Design the rear wall of a travelling box column, 360 wide and 400 deep, that holds up a welding robot's boom. Origin: column axis at floor level.

- Side walls: 12 mm plate, inner faces at x = ±168
- Foot plate: top at z = 331
- The column's head begins at z = 2,530
- Inner bulkheads at z = 820, 1,660 and 2,500
- The boom tips forward with 10 kN m, which pulls on this wall; the front wall is 12 mm plate
- A hose of 32 and cables of 22 and 14 must enter on the centre line, between foot and first bulkhead, without chafing; the cables' plugs are 57 across
- Yearly need: 60

Three neighbours set the outline: 336 wide between the side walls and 2,199 high from foot to head. What is left to choose is the thickness and the way in for the cables.

I take 12 mm S235 like the other walls. The full box then has a section modulus of about 2.16 million mm³, and 10 kN m gives some 5 MPa. The thickness is there for stiffness.

The cable hole is 110 across at z = 520. A rubber grommet in it leaves 98 mm, so the 57 mm plugs pass one at a time and the hose doesn't rub on steel. The hole sits 189 above the foot and 300 below the first bulkhead, and 113 mm of plate remain on each side. Even if the stress triples at its edge it stays near 14 MPa.

Laser cutting makes outline and hole in one go. The plate is welded in flat and painted with the column.

The part in build123d (millimetres):

```python
"""Column back, drawn lying flat: x runs across the column, y is the height above the floor, and z runs through the plate from its outer face."""

from collections import namedtuple
from build123d import *

EDGE = 0.5  # chamfer on turned edges
EDGE_BREAK = 0.3
PITCH = {3: 0.5, 4: 0.7, 5: 0.8, 6: 1, 8: 1.25, 10: 1.5, 12: 1.75, 16: 2, 18: 1, 20: 2.5}  # ISO 261
TAP_DRILL = {3: 2.5, 4: 3.3, 5: 4.2, 6: 5, 8: 6.8, 10: 8.5, 12: 10.2, 16: 14, 18: 17, 20: 17.5}
Turned = namedtuple("Turned", "outside inside")  # steps (diameter, from z, to z); a cone has two diameters


def direction(way):
    return Vector(*(float(way[0] + "1") * (axis == way[1]) for axis in "XYZ"))


def point(way, level, at=(0, 0)):
    return Vector(*at[:"XYZ".index(way[1])], level, *at["XYZ".index(way[1]):])


def facing(way, level, at=(0, 0)):
    """The place on a face, with z out of it and x along the face's first coordinate."""
    return Location(Plane(point(way, level, at), x_dir=point(way, 0, (1, 0)), z_dir=direction(way)))


def rounded_outline(points):
    """A sketch through points (u, v) or (u, v, corner radius)."""
    with BuildSketch() as shape:
        with BuildLine():
            Polyline(*(p[:2] for p in points), close=True)
        make_face()
        for u, v, *radius in points:
            if radius:
                fillet(shape.vertices().sort_by_distance((u, v, 0))[0], radius[0])
    face = shape.sketch.face()
    return face if face.normal_at().Z > 0 else -face


def cutter(steps):
    """A body of revolution with steps (diameter, from z, to z)."""
    return Solid.revolve(half_section(Turned(steps, None), 0), 360, Axis.Z)


def drilled_depth(holes):
    return holes.depth + 2 * PITCH[holes.d] * (holes.kind == "tapped") if "tapped" in holes.kind else holes.depth


def drill(*patterns):
    """Takes hole patterns out of the piece being built."""
    cuts = []
    for holes in patterns:
        sink, mouth = holes.sink or (0, 0)
        steps = [(TAP_DRILL.get(holes.d), -drilled_depth(holes), -holes.depth), (holes.d, -holes.depth, -mouth), (sink, -mouth, 0)]
        hole = cutter([step for step in steps if step[1] < step[2]])
        cuts += [facing(holes.way, holes.level, at) * hole for at in holes.at]
    if cuts:
        add(cuts, mode=Mode.SUBTRACT)


def contour(steps, inside=False, edge=EDGE):
    """Points (radius, z) along the steps of a turned piece, with every outer corner chamfered."""
    side, points = -1 if inside else 1, []
    sizes = [d if isinstance(d, tuple) else (d, d) for d, _, _ in steps]
    for k, ((first, last), (_, start, end)) in enumerate(zip(sizes, steps)):
        before = side * (first - sizes[k - 1][1]) > 2 * edge if k else True
        after = side * (last - sizes[k + 1][0]) > 2 * edge if k + 1 < len(steps) else True
        points += [(first / 2 - side * edge, start), (first / 2, start + edge)] if before and first and edge else [(first / 2, start)]
        points += [(last / 2, end - edge), (last / 2 - side * edge, end)] if after and last and edge else [(last / 2, end)]
    return [p for k, p in enumerate(points) if not k or p != points[k - 1]]


def half_section(shape, edge=EDGE):
    inside = shape.inside or [(0, shape.outside[0][1], shape.outside[-1][2])]
    return Face(Wire.make_polygon([(r, 0, z) for r, z in contour(shape.outside, edge=edge) + contour(inside, True, edge)[::-1]]))


def oblong(u, v, radius=None):
    return [(a, b, radius) if radius else (a, b) for a, b in ((u[0], v[0]), (u[1], v[0]), (u[1], v[1]), (u[0], v[1]))]


FOOT_T = 12
BEAM_SIZE = 200
GUIDE_H = 52
CARRIAGE_T = 25
BEAM_TOP = FOOT_T + BEAM_SIZE
SEAT_BEDDING = 4
SEAT_T = 9.5
BLOCK_BEDDING = 3.5
SEAT_TOP = BEAM_TOP + SEAT_BEDDING + SEAT_T
CARRIAGE_Z = SEAT_TOP + GUIDE_H + BLOCK_BEDDING
CARRIAGE_TOP = CARRIAGE_Z + CARRIAGE_T
WIDTH = 360
COLUMN_T = 12
COLUMN_FOOT_T = 25
COLUMN_LOW = CARRIAGE_TOP + COLUMN_FOOT_T
COLUMN_NECK = 2530
COLUMN_IN = (-WIDTH / 2 + COLUMN_T, WIDTH / 2 - COLUMN_T)
EYE_D = 110
CABLE_IN = (0, 520)
outline = oblong(COLUMN_IN, (COLUMN_LOW, COLUMN_NECK))
thick = COLUMN_T
openings = [(CABLE_IN, EYE_D)]
drilled = ()
broken = False

with BuildPart() as plate:
    with BuildSketch():
        add(rounded_outline(outline))
        for at, d in openings:
            with Locations(at):
                Circle(d / 2, mode=Mode.SUBTRACT)
    extrude(amount=thick)
    if broken:
        chamfer(plate.faces().filter_by(Plane.XY).edges(), EDGE_BREAK)
    drill(*drilled)

result = plate.part
```
